This is the sliding jaw of a three-jaw air gripper; we need 2,400 a year. Measure x outward from the gripper's axis and z from the body's front face into the body, jaw closed.

It slides 6.1 mm outward in a greased, hard-coated aluminium T-slot, sizes before coating: 12.5 wide from z 5.5 to 14.5, 8 wide below that, ending at x 24, with 0.5 chamfers on the edges where the two widths meet. A hardened T-head drives it both ways. The head is 5.6 wide and 2.42 thick on a 2.8 neck, and slants 36° from the axis. Its near face lies 2.04 outside a line through x 10.7, z 14.5 that runs inward toward the front. The head's arm, 5.6 wide, comes from the axis. A 28 mm disc covers the front, its back at z 1.

The finger bolts to a face at x 24.5 with M3 screws at z -5 and 3, each in a 5 mm sleeve sunk 2 mm. Work pushes it outward with 150 N at z -34. Keep x below 17.5 free in front of the disc.

Sliding contact on both foot and hook calls for a hard skin over a tough core: 16MnCr5, milled from flat bar, case hardened and ground. The lips of the hook slot are lapped, because a wheel can't get under them.

The foot is 12.44 wide, which leaves 0.06 in the guide as milled and 0.035 once it is hard coated, and the 7.8 neck runs clear. Until the finger meets the work, the slanted head pushes the closing jaw's inner end against the guide's floor, so two cheeks carry the sole inward to x 6 on either side of a 7 mm channel for the driving arm. The slot is 2.5 by 6 with a 3.2 mouth, giving the head 0.08 of play. A ramp at its entry lets the head push the jaw into line at assembly.

The post is 7 deep and 9 high. At the outer screw the load makes 150 x 29 = 4,350 Nmm. Counting only the 5 mm behind the sleeve seat, 4.8 wide beside the thread, that is about 220 MPa. The roots of neck, post and cheeks have 0.5 radii for the quench. The inside corners of the hook slot are drawn sharp; before the jaw is made they need radii of 0.15, which the head clears with its 0.2 of room on each side. The inside corner of the step around the disc's rim is sharp too and needs a radius of 0.5, which still clears the disc by over 0.2.

CAD program (CadQuery, mm):

```python
"""Jaw."""

import math
import cadquery as cq

M3 = 3
M3_CORE = 2.5
EDGE = 0.2
NECK_SLOT_W, GUIDE_W, GUIDE_LIP, GUIDE_FLOOR = 8, 12.5, 5.5, 14.5
RECESS_D, RECESS_DEPTH = 28.2, 1  # seat of the face disc
GUIDE_PLAY, NECK_PLAY = 0.06, 0.2  # the hard coat takes the guide's play down to 0.035
FOOT_W, POST_W = GUIDE_W - GUIDE_PLAY, NECK_SLOT_W - NECK_PLAY
FOOT_SHOULDER, FOOT_SOLE = GUIDE_LIP + GUIDE_PLAY / 2, GUIDE_FLOOR - GUIDE_PLAY / 2
POST_IN, POST_OUT, POST_H, JAW_CHAMFER = 17.5, 24.5, 9, 0.3
JAW_STEP_R = RECESS_D / 2 + 0.3  # the jaw's face follows the rim of the disc
JAW_NOSE, JAW_STEP_Z = 2.6, RECESS_DEPTH + 0.3  # the nose runs above the disc
CHEEK_X, CHANNEL_W = 6, 7  # two cheeks carry the sole inward beside the wedge's arm; 11 of it stay in the guide when open
SCREW_PITCH, SCREW_FROM_TIP = 8, 4
SCREW_Z = (SCREW_FROM_TIP - POST_H, SCREW_FROM_TIP + SCREW_PITCH - POST_H)
FOOT_LEAD_IN, FOOT_LEAD_L = 1.2, 4.4  # the foot tapers toward its nose
ROOT_R = 0.5  # neck, post and cheeks are rounded at their roots for the quench
JAW_THREAD_L, JAW_DRILL_L = 7.5, 9.5  # the blind hole
SEAT_D = 5
JAW_SEAT_DEPTH = 2
WEDGE_ANGLE, RAMP_HEEL = 36, 10.7
HOOK_LIP, HOOK_SLOT_T, HOOK_SLOT_W, HOOK_MOUTH_W = 2, 2.5, 6, 3.2
HOOK_ENTRY, HOOK_LEAD_IN = 1, 0.4  # a ramp at the slot's entry lets the head push its jaw into line; head and lips are chamfered
HOOK_ENTRY_Z = JAW_STEP_Z + HOOK_ENTRY
SLOPE = math.tan(math.radians(WEDGE_ANGLE))
HOOK_ENTRY_X = RAMP_HEEL - (GUIDE_FLOOR - HOOK_ENTRY_Z) * SLOPE + (HOOK_LIP + HOOK_SLOT_T) / math.cos(math.radians(WEDGE_ANGLE))


def ramp_plane(z0=0):
    """Section of the hook: x leaves the jaw's ramp at right angles, z runs along the slope. z0 is the piece's origin in the housing."""
    a = math.radians(WEDGE_ANGLE)
    return cq.Plane((RAMP_HEEL, 0, GUIDE_FLOOR - z0), (math.cos(a), 0, -math.sin(a)), (math.sin(a), 0, math.cos(a)))


def ramp_z(x):
    """Height of the jaw's ramp, x from the axis."""
    return GUIDE_FLOOR - (RAMP_HEEL - x) / SLOPE


foot = cq.Workplane(origin=(JAW_NOSE, 0, FOOT_SHOULDER)).box(
    POST_OUT - JAW_NOSE, FOOT_W, FOOT_SOLE - FOOT_SHOULDER, centered=(False, True, False))
post = cq.Workplane(origin=(JAW_NOSE, 0, -POST_H)).box(
    POST_OUT - JAW_NOSE, POST_W, FOOT_SOLE + POST_H, centered=(False, True, False))
front = (
    cq.Workplane(origin=(0, 0, -POST_H))
    .box(POST_IN, 2 * FOOT_W, POST_H, centered=(False, True, False))
    .edges(">X and >Z").fillet(ROOT_R)
)
jaw = (
    foot.union(post)
    .edges(cq.selectors.BoxSelector(
        (JAW_NOSE, -POST_W / 2 - ROOT_R, FOOT_SHOULDER - ROOT_R),
        (POST_OUT, POST_W / 2 + ROOT_R, FOOT_SHOULDER + ROOT_R)))
    .fillet(ROOT_R)
    .cut(front)
    .cut(cq.Workplane().circle(JAW_STEP_R).extrude(JAW_STEP_Z))
    .edges(">X or <Z").chamfer(JAW_CHAMFER)
)

# Lead-ins of the foot
lead_in = (
    cq.Workplane()
    .polyline([(JAW_NOSE, FOOT_W / 2 - FOOT_LEAD_IN), (JAW_NOSE + FOOT_LEAD_L, FOOT_W / 2), (JAW_NOSE, FOOT_W / 2)])
    .close()
    .extrude(GUIDE_FLOOR)
)
jaw = jaw.cut(lead_in).cut(lead_in.mirror("XZ"))

# Nose: the ramp up to the cheeks, their chamfered heels, and the entry of the hook
nose = (
    cq.Workplane("XZ")
    .polyline([(JAW_NOSE, ramp_z(JAW_NOSE)), (CHEEK_X, ramp_z(CHEEK_X)), (CHEEK_X, FOOT_SOLE - JAW_CHAMFER),
               (CHEEK_X + JAW_CHAMFER, FOOT_SOLE), (JAW_NOSE, FOOT_SOLE)])
    .close()
    .extrude(FOOT_W, both=True)
)
entry = (
    cq.Workplane("XZ")
    .polyline([(0, JAW_STEP_Z), (HOOK_ENTRY_X + HOOK_ENTRY, JAW_STEP_Z), (HOOK_ENTRY_X, HOOK_ENTRY_Z), (0, HOOK_ENTRY_Z)])
    .close()
    .extrude(FOOT_W, both=True)
)
jaw = jaw.cut(nose).cut(entry)

# Channel between the cheeks, and the slanting T-slot with the lead-ins of its lips
slot = (
    cq.Sketch()
    .push([(-RAMP_HEEL / 2, 0)]).rect(RAMP_HEEL, CHANNEL_W).reset()
    .vertices().fillet(ROOT_R).reset()
    .push([(HOOK_LIP / 2, 0)]).rect(HOOK_LIP, HOOK_MOUTH_W).reset()
    .push([(HOOK_LIP + HOOK_SLOT_T / 2, 0)]).rect(HOOK_SLOT_T, HOOK_SLOT_W).reset()
    .clean()
)
lips = (
    cq.Workplane("YZ", origin=(0, 0, HOOK_ENTRY_Z))
    .polygon(4, HOOK_MOUTH_W + 2 * HOOK_LEAD_IN)
    .extrude(HOOK_ENTRY_X - HOOK_SLOT_T)
)
jaw = jaw.cut(cq.Workplane(ramp_plane()).placeSketch(slot).extrude(2 * GUIDE_FLOOR, both=True)).cut(lips)

# Finger fixing: 2 x M3 behind 5 H7 seats; the hole in the post runs through
through, blind = ((0, z) for z in SCREW_Z)
jaw = (
    jaw.copyWorkplane(cq.Workplane("YZ", origin=(POST_OUT, 0, 0)))
    .pushPoints([through, blind]).cskHole(SEAT_D, SEAT_D + 2 * EDGE, 90, JAW_SEAT_DEPTH)
    .pushPoints([through, blind]).hole(M3, JAW_THREAD_L)
    .pushPoints([blind]).hole(M3_CORE, JAW_DRILL_L)
    .copyWorkplane(cq.Workplane("ZY", origin=(POST_IN, 0, SCREW_Z[0])))
    .pushPoints([(0, 0)]).cskHole(M3, M3 + 2 * EDGE, 90, POST_OUT - POST_IN)
)

result = jaw
```
